Two plain rollers, one above the other, lead a wet spray hose onto its reel. Each turns on a fixed pin held in a sheet-metal fork. With two per cart, 300 pins are wanted a year.

- The fork's two wings are 2 mm thick and 57 mm apart inside. Each has a 6.6 mm hole on the pin's axis.
- The roller is acetal, 56 mm wide, with a 12.2 mm bore, and must spin freely.
- If the hose snags, the roller presses on the pin with up to 240 N. Normal running is far below that.
- The pin must not turn, and the wings mustn't be drawn together onto the roller.
- A dealer's fitter should be able to change a roller with ordinary spanners.
- Constant splash from spray and fertiliser.

The pin does two jobs: it is the roller's bearing and the spacer between the wings. Its length is therefore exactly the fork's 57 mm, so that tightening the bolts clamps the wings on the pin's ends while the 56 mm roller keeps 1 mm of play.

A 12 mm diameter leaves 0.2 mm in the bore. With 240 N at mid-length the bending moment is 240 × 57 / 4 = 3.4 N m, or 20 MPa in the solid middle.

Both ends are tapped M6, 14 mm deep, for bolts through the wings' 6.6 mm holes. Either bolt comes out with a spanner, and no head or shoulder has to be turned.

Bright 304 bar has the surface that the acetal needs and doesn't rust under it. So the work is only facing to length, a 0.4 mm chamfer and two threads.

The part in CadQuery (millimetres):

```python
"""Roller pin."""

import cadquery as cq

PITCH = {3: 0.5, 4: 0.7, 5: 0.8, 6: 1, 8: 1.25, 10: 1.5, 14: 2}
FORK_W = 57
PIN_D = 12
PIN_THREAD = 14


def half_section(points):
    """(radius, z) corners of a round piece, to revolve about z."""
    return cq.Workplane("XZ").polyline(points).close()


def end_threads(bar, length, d, depth):
    """Tapped holes in both ends of a bar that is centred on the origin, each with its drilled run-out."""
    core = d - PITCH[d]
    ends = [(0, 0), (d / 2, 0), (d / 2, depth), (core / 2, depth), (core / 2, depth + 3 * PITCH[d]), (0, depth + 3 * PITCH[d] + 0.3 * core)]
    for way in (1, -1):
        hole = half_section([(r, way * (length / 2 - z)) for r, z in ends]).revolve(360, (0, 0, 0), (0, 1, 0))
        bar = bar.cut(hole)
    return bar


def shaft(d, length):
    return cq.Workplane("XY").circle(d / 2).extrude(length / 2, both=True).edges("%CIRCLE and (>Z or <Z)").chamfer(0.4)


result = end_threads(shaft(PIN_D, FORK_W), FORK_W, 6, PIN_THREAD)
```
